- Purpose: clamps the outer rings of a spindle's two front bearings in the nose, and serves as a stop for the shaft during tool changes.
- Datum: rear face of the rear bearing, z = 0, rearward positive.
- Bearing outer ring: 80 mm outside, 68 mm inside at this face, edges rounded 1 mm.
- Nose: 80 mm bore to z 1, 82.6 mm relief to z 5, thread M82×1.5 from z 5 to 21.
- Shaft lock nut, turning inside at up to 26,000 rpm: 70 mm across, with a 79 mm collar whose front face stands at z 16.2. Running gap to the collar: 0.2 mm.
- Load: the collar lands on this part with up to 5.6 kN forward, at standstill only.
- Tightened from the rear and set in thread locker, before the shaft is in.
- Greased, clean space. 300 a year.

The 0.2 mm gap to the collar fixes the length at 16 mm, and the two end faces must be parallel. I turn the nut from 42CrMo4 and grind the faces.

A plain land, 79.5 mm across and 4 mm long, leads it through the relief to the bearing. The M82×1.5 thread follows over the remaining length.

The 73.5 mm bore clears the turning lock nut by 1.75 mm all round and still leaves a ring for the collar to land on. Between 74.1 and 79 mm, less the slots, that is about 530 mm², so 5.6 kN presses with 10.6 MPa.

Four slots in the rear face, 6 mm wide and 3 mm deep, take a spanner from the open end. Thread locker on degreased threads keeps the nut from working back: 48° would close the 0.2 mm gap to the turning collar.

The model, in FreeCAD:

```python
"""Ring nut."""

import FreeCAD as App
import Part
from FreeCAD import Vector

FRONT_OD = 80
SHOULDER_D = 73.5
RING_THREAD = 82
RING_L = 16

RING_SLOT = (6, 3)

bore_r = SHOULDER_D / 2
front_r = (FRONT_OD - 0.5) / 2
thread_r = RING_THREAD / 2

# Half section as (radius, z), with the chamfers drawn in
section = [
    (bore_r + 0.3, 0),
    (front_r - 0.3, 0),
    (front_r, 0.3),
    (front_r, 4),
    (thread_r, 5.25),
    (thread_r, RING_L - 1),
    (thread_r - 1, RING_L),
    (bore_r + 0.3, RING_L),
    (bore_r, RING_L - 0.3),
    (bore_r, 0.3),
]
points = [Vector(r, 0, z) for r, z in section]
profile = Part.Face(Part.makePolygon(points + points[:1]))
nut = profile.revolve(Vector(0, 0, 0), Vector(0, 0, 1), 360)

# Each bar cuts two opposite spanner slots
width, depth = RING_SLOT
length = RING_THREAD + 10
slot_z = RING_L - depth
bar_x = Part.makeBox(length, width, depth + 1, Vector(-length / 2, -width / 2, slot_z))
bar_y = Part.makeBox(width, length, depth + 1, Vector(-width / 2, -length / 2, slot_z))
nut = nut.cut(bar_x.fuse(bar_y))

result = nut
Part.show(result)
```
